A laser beam of 1064 nm, 1.25 mm wide, has to leave 5 mm wide, through two lenses on one axis. This part holds the first lens and guides the second. Lengths count from its front face, where the beam leaves.

The first lens, 6 across and 1.5 thick, is glued in with its flat front face 27 behind the datum. The second sits in a screwed cell with an M16 x 0.5 thread, which goes about 6 in and is turned to focus; a lock ring 20 across then bears on the front face. A split clamp of 20 bore grips the outside from 4 to 20 behind the datum. At 31 a foam ring, 13 inside and 20 outside, closes on the rear face against dust. Stray light inside must be swallowed. 2,000 a year.

Both lenses must share an axis, so the part is turned from 6061, with the outside, main bore and thread in one chucking. The first lens's seat opens only to the rear, so it is bored in a second one, with the finished outside in a collet that runs true within 0.02. Black anodising swallows stray light only if its colour holds at 1064 nm. The usual organic dyes are black to the eye but reflect much of that light, so the order must call for electrolytic colouring with tin, which stays dark there.

The outside is 19.98 for the 20 clamp. At the rear a 6.1 seat, 4 deep, takes the 6 mm lens. Its shoulder leaves 5 mm clear, four times the incoming beam. The lens lies wholly below the rear face. In front of the shoulder the bore opens to 10, since the beam grows toward 5.

The M16 x 0.5 thread is 7 long, and a 2 mm relief behind it gives the tool its run-out and the cell room to move. The clamp reaches over the last part of the thread and the relief, where the wall is down to 1.8. It is therefore tightened first, and the cell screwed in and set afterwards.

CAD program (build123d, mm):

```python
"""Expander tube."""

from typing import NamedTuple
from build123d import *

class Lens(NamedTuple):
    """A spherical lens; a face's radius is positive if it bulges, negative if it is hollow, and 0 if it is flat."""
    d: float
    thickness: float  # on the axis
    below: float
    above: float
    land: float  # how far its seats reach in from the rim


def clear_d(lens):
    return lens.d - 2 * lens.land


EXPANDER_D = 20
EXPANDER_TUBE_L = 31
EXPANDER_SEAT = 4
SPREADER = Lens(6, 1.5, 0, -5.17, 0.5)
CELL_THREAD = 16
CELL_THREAD_L = 7
EXPANDER_CHAMFER = 0.5
CLAMP_PLAY = 0.02
APERTURE = 10
LENS_PLAY = 0.1
RELIEF_L = 2
RELIEF_INSIDE = 0.4
ABOVE = (Align.CENTER, Align.CENTER, Align.MIN)


def round_bar(d, z0, z1, mode=Mode.ADD):
    """A cylinder on the z axis."""
    with Locations((0, 0, z0)):
        Cylinder(d / 2, z1 - z0, align=ABOVE, mode=mode)


def bore(d, z0, z1):
    round_bar(d, z0, z1, Mode.SUBTRACT)


with BuildPart() as tube:
    round_bar(EXPANDER_D - CLAMP_PLAY, 0, EXPANDER_TUBE_L)
    chamfer(tube.edges().filter_by(GeomType.CIRCLE), EXPANDER_CHAMFER)
    Hole(clear_d(SPREADER) / 2)
    bore(SPREADER.d + LENS_PLAY, EXPANDER_TUBE_L - EXPANDER_SEAT, EXPANDER_TUBE_L)
    bore(APERTURE, 0, EXPANDER_TUBE_L - 2 * EXPANDER_SEAT)
    bore(CELL_THREAD, 0, CELL_THREAD_L)
    bore(CELL_THREAD + RELIEF_INSIDE, CELL_THREAD_L, CELL_THREAD_L + RELIEF_L)

result = tube.part
```
